In a toggle clamp, a cross pin slides along a straight slot while it is pushed hard to one side. A roller on the pin must carry that side load to the slot's flat, hardened flank.

- Pin: 6.5 mm, hardened and ground; the roller turns about its axis.
- Slot: 13.1 mm wide. The roller may touch only the loaded flank.
- Along the pin: 6.1 mm of room between two loose sleeves, 11 mm outside and 6.6 mm inside.
- Side load: about 500 N at each lock, 2240 N at worst.
- Travel: 26.2 mm each way in 1 s. Friction must be low, because the clamp could otherwise stall just before it locks.
- Greased, inside an enclosed but unsealed head.
- A million cycles between overhauls.
- 1200 a year.

Low friction under 2240 N rules out a plain bore, so the roller runs on loose needles. A full row of 23 needles, each 1 mm thick, fits round the 6.5 mm pin: their pitch circle measures 23.6 mm round. That sets the roller's bore at 8.52 mm and makes it the outer race.

Outside it is 13 mm, which leaves 0.1 mm at the far flank so that it rolls and does not scrub. The wall is 2.24 mm. At 6 mm long it keeps 0.1 mm of end play between the sleeves, whose faces also hold the needles in.

With 0.3 mm edges, 5.4 mm of line contact remains. On a flat steel flank, 2240 N gives about 1500 MPa of contact pressure. Hence 100Cr6, turned, hardened through, and ground both outside and in the race.

CAD program (build123d, mm):

```python
"""Track roller."""

from build123d import *

EDGE = 0.3
PIN_D = 6.5
SLIP = 0.02
TRACK_ROLLER_D = 13
TRACK_ROLLER_L = 6
NEEDLE_D = 1
ROLLER_BORE = PIN_D + 2 * NEEDLE_D + SLIP
bore = ROLLER_BORE
outside = TRACK_ROLLER_D
length = TRACK_ROLLER_L
edge = EDGE

with BuildPart() as piece:
    with BuildSketch():
        Circle(outside / 2)
        if bore:
            Circle(bore / 2, mode=Mode.SUBTRACT)
    extrude(amount=length)
    if edge:
        chamfer(piece.edges().filter_by(GeomType.CIRCLE), edge)

result = piece.part
```
